On a gearbox's hexagon shafts, 27 mm across flats and 31.2 across corners, this piece keeps neighbouring gears 35 mm apart. The smallest gear beside it has a root diameter of 43.5 mm, in one place two stand in a row and end against a shaft washer of 33 mm outside diameter, and a sliding gear of 105 mm outside diameter passes on a parallel shaft 75 mm away. It turns with the shaft in oil and takes up to 500 N endwise from gear changes; each gearbox has four, so 1,200 a year.

A plain ring does this; the gears take their drive from the hexagon, so the spacer needs no flats of its own. A bore of 32 mm slips over the shaft's corners with 0.8 mm to spare. The outside is 38 mm: it stays inside the smallest gear's root, and leaves 75 − 52.5 − 19 = 3.5 mm to the gear that slides past.

The length is the required 35 mm, and the two ends must be square, because they set where the gears mesh. That is why the piece is cut from drawn S355 tube on a lathe and not sawn. Its end face of 330 mm² sees only 1.5 MPa. Against the 33 mm washer the overlap is a narrow 0.5 mm, about 51 mm² or 10 MPa, which is acceptable for so small a push.

The part in CadQuery (millimetres):

```python
"""Gear spacer."""

import cadquery as cq

SPACER = 35


def make_gear_spacer():
    return cq.Workplane("XY").circle(38 / 2).circle(32 / 2).extrude(SPACER)


result = make_gear_spacer()
```
